- The journal on which one side of a robot's wrist tilts. A fast shaft runs through it to the wrist's gears.
- Datum: the face of the wrist's ear; distances run outward.
- Ear: 38 mm bore, four M4 threads on a 49 mm circle.
- Tilt bearing: 60 mm bore, from 8 to 18 mm.
- Shaft: two bearings 22 mm outside and 6 mm wide, from 1 and 14 mm. A 26 mm lip seal, 5 mm wide, from 20 mm.
- A belt pulley begins at 26 mm.
- The shaft turns at up to 6,000 rpm; grease inside, a dry belt outside.
- Load: 9 kg of wrist and tool, shared with the other ear.
- 300 a year.

All the seats are round and share one axis, so this is turned from 6061 bar. The load is small and aluminium saves weight at the arm's end.

A 37.96 mm pilot, 3 mm long, centres it in the ear. A 65 mm shoulder, 8 mm thick, sits on the ear's face and stops the tilt bearing, whose 60.01 mm seat follows up to 20 mm.

Inside, a 19 mm bore separates two 22.02 mm seats. Its 1.5 mm shoulders locate both shaft bearings, and the 0.02 mm of play is for retaining compound. A 34 mm nose holds the lip seal and ends at 25 mm, 1 mm short of the pulley.

The four screws have to fit between nose and bearing seat. Their 7.6 mm counterbores leave 1.7 mm of wall under the bearing. They are 6.5 mm deep, so the heads stay below the face.

The part in CadQuery (millimetres):

```python
"""Trunnion. z runs outward from the middle of the wrist; the ear's face, from which the brief measures, is at z = 59."""

import cadquery as cq

CLEAR = {3: 3.4, 4: 4.5, 5: 5.5, 6: 6.6, 8: 9, 10: 11, 12: 13.5, 14: 15.5, 16: 18}  # ISO 273
LEAD_IN = 0.5
K5, BOND = 0.01, 0.02  # bearing seats: a shaft's over, and a housing's play for retaining compound

LIP_SEAL_W = 5
TRUNNION_D = 60
TRUNNION_PILOT = 38
TRUNNION_BEARING_Y = 67
INPUT_BEARING = (10, 22, 6)
MITRE_BACK = 22
J6_TEETH = (50, 26)
J6_SHAFT_Y = sum(J6_TEETH) / 2
INPUT_SEAL = 26
INPUT_SEAL_BOSS = 34
EAR_OUT = 59
INPUT_BEARINGS_Y = (J6_SHAFT_Y + MITRE_BACK, 73)
TRUNNION_END = 79


def stepped(steps, lead=0.0, inside=False):
    """(radius, z) points along steps of (diameter, from, to), with their outstanding corners chamfered."""
    sign, points = -1 if inside else 1, []
    for k, (d, a, b) in enumerate(steps):
        first = lead if k == 0 or sign * (d - steps[k - 1][0]) > 2 * lead else 0
        last = lead if k == len(steps) - 1 or sign * (d - steps[k + 1][0]) > 2 * lead else 0
        points += [(d / 2 - sign * first, a), (d / 2, a + first)] if first else [(d / 2, a)]
        points += [(d / 2, b - last), (d / 2 - sign * last, b)] if last else [(d / 2, b)]
    return points


TRUNNION = (
    (TRUNNION_PILOT - 0.04, EAR_OUT - 3, EAR_OUT),
    (TRUNNION_D + 5, EAR_OUT, TRUNNION_BEARING_Y),
    (TRUNNION_D + K5, TRUNNION_BEARING_Y, TRUNNION_END),
    (INPUT_SEAL_BOSS, TRUNNION_END, TRUNNION_END + LIP_SEAL_W),
)
TRUNNION_BORE = (
    (INPUT_BEARING[1] + BOND, EAR_OUT - 3, INPUT_BEARINGS_Y[0] + INPUT_BEARING[2]),
    (19, INPUT_BEARINGS_Y[0] + INPUT_BEARING[2], INPUT_BEARINGS_Y[1]),
    (INPUT_BEARING[1] + BOND, INPUT_BEARINGS_Y[1], TRUNNION_END),
    (INPUT_SEAL, *TRUNNION[-1][1:]),
)

trunnion = (
    cq.Workplane("XZ")
    .polyline(stepped(TRUNNION, LEAD_IN) + stepped(TRUNNION_BORE, LEAD_IN, inside=True)[::-1])
    .close()
    .revolve(360, (0, 0, 0), (0, 1, 0))
)

# counterbored clearance holes for the M4 screws into the ear
trunnion = (
    trunnion.copyWorkplane(cq.Workplane("XY", origin=(0, 0, TRUNNION_END)))
    .polarArray(49 / 2, 45, 360, 4)
    .cboreHole(CLEAR[4], 7.6, 6.5)
)

result = trunnion
```
